Each side of a forklift's lift carriage needs an upright member that joins two mast rollers, a cross plate and the pivot of the tilting fork plate. Taking the lower roller's axis as datum, the upper roller is 560 mm above it, and the 35 mm pivot pin is 320 mm up and 132 mm forward. The 20 mm cross plate butts against the inner face from 76 to 96 mm forward, and the tilting plate's back hangs 167 mm forward. Rollers sit on welded stubs of 40 mm, their treads centred 19 mm outside the outer face, and press fore and aft with 18 kN each; the pin pulls forward with 17 kN on this member, and 120 are needed a year.

All these forces run parallel to one upright plane, so a flat plate does the work: 25 mm S355, laser-cut. The pivot hole is drilled and reamed only after the carriage is welded, in line with its partner, because welding would pull a finished bore out of place.

The main strip is 160 mm deep and 670 mm high. The upper roller bends it at pivot height with 18 kN x 240 mm = 4.3 kN m, or 40 MPa. The rollers push 31.5 mm outside the plate's middle, so they also twist it with 18 kN x 31.5 mm = 0.57 kN m. That is 19 MPa of shear at most, since the cross plate takes a share.

The pivot sits in a rounded nose ahead of the strip, so its hole takes nothing from that section. The nose ends 30 mm in front of the pin, which leaves 5 mm to the tilting plate. Above the hole 14.5 mm of metal remain, which half the pin's pull loads to 8,500 / (14.5 x 25) = 23 MPa; below it there is more.

The strip's front edge stands 14 mm ahead of the cross plate and gives the weld a ledge.

CAD program (CadQuery, mm):

```python
"""Carriage arm, drawn lying flat: -x is forward and y is up. The lower roller's axis is at x = -828, y = 2340."""

import cadquery as cq

HEAVY = 20
RAIL_X = -780
RAIL_W = 180
STAGE_SHIFT = 24
INNER_X = RAIL_X - 2 * STAGE_SHIFT
INNER_BACK = INNER_X + RAIL_W / 2
STUB_D = 40
SHEAVE_R = 61
LUG_HOLE = 22
FREE_X = INNER_BACK - LUG_HOLE - SHEAVE_R
HEEL = 2200
ARM_T = 25
CARRIAGE_ROLLERS = (HEEL + 140, HEEL + 700)
BACK_X = FREE_X - SHEAVE_R - LUG_HOLE  # rear face of the carriage's cross plate
PIVOT = (BACK_X - HEAVY - 36, HEEL + 460)
PIVOT_D = 35
PIVOT_R = 32


def slab(corners, thick):
    """Extrudes an outline of (x, y) or (x, y, corner radius) from the XY plane."""
    body = cq.Workplane("XY").polyline([c[:2] for c in corners]).close().extrude(thick)
    for x, y, r in (c for c in corners if len(c) == 3):
        body = body.edges(cq.selectors.NearestToPointSelector((x, y, thick / 2))).fillet(r)
    return body


def pivot_nose():
    x, z = PIVOT
    return [(x - PIVOT_R + 2, z + PIVOT_R, 24), (x - PIVOT_R + 2, z - PIVOT_R, 24)]


z, front, back = PIVOT[1], BACK_X - HEAVY - 14, INNER_X + 50
low, high = CARRIAGE_ROLLERS[0] - 55, CARRIAGE_ROLLERS[1] + 55

arm = slab(
    [
        (front, low, 10),
        (back, low, 30),
        (back, high, 30),
        (front, high, 10),
        (front, z + PIVOT_R),
        *pivot_nose(),
        (front, z - 60),
    ],
    ARM_T,
)
roller_holes = (
    cq.Workplane("XY")
    .pushPoints([(INNER_X, y) for y in CARRIAGE_ROLLERS])
    .circle(STUB_D / 2)
    .extrude(ARM_T)
)
pivot_hole = cq.Workplane("XY").pushPoints([PIVOT]).circle(PIVOT_D / 2).extrude(ARM_T)

result = arm.cut(roller_holes).cut(pivot_hole)
```
